Design the side support of a workbench; 4,000 are needed a year, two per bench. The datum is on the floor, under the middle of its outer face.

- A wooden top lies at 805 mm height and is screwed on from below with 5 mm screws. It is wider than the bench's frame by 52.5 mm a side, and swells front to back by up to 2.4 mm at 196 mm from the middle.
- A cabinet 540 mm deep hangs between the two supports. Its flat wall is 35 mm inside the outer face. M6 bolts enter it 250 mm to front and rear, at heights of 196.5 and 783.5 mm, and are tightened hard.
- Two levelling feet stand 250 mm to front and rear, 17.5 mm inside the outer face. Each pushes up with 1.5 kN on a steel plate of 31.6 x 37 mm, to be welded in.
- Soft caps, 34.7 x 39.7 mm inside and with 2.5 mm walls and floors, cover the lower ends from 17 up to 46 mm height.

Two feet, four bolts and a top have to be joined by one light piece. I fold it from a single 1.5 mm steel sheet, laser-cut and bent on a press brake, then powder coated after welding.

Each upright edge is folded twice into a post of 35 x 40 mm. The post stays open toward the middle, so foot plates and bolt sleeves can be put in and welded. Its three walls have about 140 mm² of section at the bolt holes, so 1.5 kN gives only 11 N/mm².

The upper edge turns outward as a 38 mm flange, where a screwdriver has free access from below. Two 7 mm holes, 112 mm apart, locate the top; two slots of 7 x 15 mm, 196 mm from the middle, let it move 5 mm each way.

The lower edge turns inward and ends in a 14 mm lip, which stiffens it. Slits of 3 mm part both flanges from the posts; the lower ones also make room for the caps' walls.

CAD program (OpenSCAD, mm):

```openscad
// Leg. Origin on the floor, under the middle of the outer face.

$fn = 96;

THICK = 1.5;
HEIGHT = 840;
TOP_T = 35;
CAB_H = 630;
DEPTH = 540;
RAIL = 43;
CAB_TOP = HEIGHT - TOP_T;
CAB_MID = CAB_TOP - CAB_H / 2;
POST_W = 35;
POST_D = 40;
PANEL_Z = 35;
PANEL_LIP = 14;
RELIEF = 3;
TOP_FLANGE = 38;  // turned outward under the worktop
BOLT_HOLE = 7.5;
BOLT_Z = (CAB_H - RAIL) / 2;  // above and below the cabinet's middle
CAP_Z = 17;
CAP_H = 29;
CAP_WALL = 2.5;
LEG_Z = CAP_Z + CAP_WALL;
// screws, from a leg's outer face and from its middle
SCREW_OUT = 27.5;
FIXED_Y = 56;
SLOTTED_Y = 196;
SCREW_HOLE = 7;
SCREW_SLOT = 15;

t = THICK;
end = DEPTH / 2;
between = end - POST_D - RELIEF;
eps = 0.01;

function arc(c, r, from, to, n = $fn / 4) =
    [for (i = [0 : n]) let (a = from + (to - from) * i / n) c + r * [cos(a), sin(a)]];

// outline of the leg, with r = 2 * t outside and r = t inside
module outline(r) {
    hull()
        for (x = [2 * t - POST_W, -2 * t], y = [2 * t - end, end - 2 * t])
            translate([x, y]) circle(r);
}

// cutter between the posts, through one wall whose inner or outer face is at x
module room(x, z, h) {
    translate([x - eps, -between - RELIEF, z - h / 2])
        cube([t + 2 * eps, 2 * (between + RELIEF), h]);
}

// panel and posts
module panel_and_posts() {
    difference() {
        translate([0, 0, LEG_Z])
            linear_extrude(CAB_TOP - LEG_Z)
                difference() {
                    outline(2 * t);
                    outline(t);
                }

        // opening
        room(-POST_W, 0, 2 * (CAB_TOP + 1));

        // room for the two flanges, and slits for the caps
        room(-t, CAB_TOP, 6 * t);
        room(-t, CAP_Z, 2 * (CAP_H + 1));
    }
}

// top flange, and bottom flange with its lip
module flanges() {
    top_bend = [t, CAB_TOP - 2 * t];
    bottom_bend = [-2 * t, PANEL_Z + 2 * t];
    lip_bend = [2 * t - POST_W, PANEL_Z - t];

    rotate([90, 0, 0])
        linear_extrude(2 * between, center = true)
            polygon(concat(
                [[TOP_FLANGE, CAB_TOP]],
                arc(top_bend, 2 * t, 90, 180),
                arc(bottom_bend, t, 0, -90),
                arc(lip_bend, 2 * t, 90, 180),
                [[-POST_W, PANEL_Z + t - PANEL_LIP],
                 [t - POST_W, PANEL_Z + t - PANEL_LIP]],
                arc(lip_bend, t, 180, 90),
                arc(bottom_bend, 2 * t, -90, 0),
                arc(top_bend, t, 180, 90),
                [[TOP_FLANGE, CAB_TOP - t]]
            ));
}

module screws() {
    for (y = [-FIXED_Y, FIXED_Y])
        translate([SCREW_OUT, y, CAB_TOP - t - eps])
            cylinder(d = SCREW_HOLE, h = t + 2 * eps);
}

// slots let the top swell and shrink
module slots() {
    travel = SCREW_SLOT - SCREW_HOLE;
    for (y = [-SLOTTED_Y, SLOTTED_Y])
        hull()
            for (dy = [-travel / 2, travel / 2])
                translate([SCREW_OUT, y + dy, CAB_TOP - t - eps])
                    cylinder(d = SCREW_HOLE, h = t + 2 * eps);
}

module bolts() {
    for (y = [-1, 1] * (DEPTH - POST_D) / 2, z = [-BOLT_Z, BOLT_Z])
        translate([-POST_W - eps, y, CAB_MID + z])
            rotate([0, 90, 0])
                cylinder(d = BOLT_HOLE, h = POST_W + 2 * eps);
}

difference() {
    union() {
        panel_and_posts();
        flanges();
    }
    screws();
    slots();
    bolts();
}
```
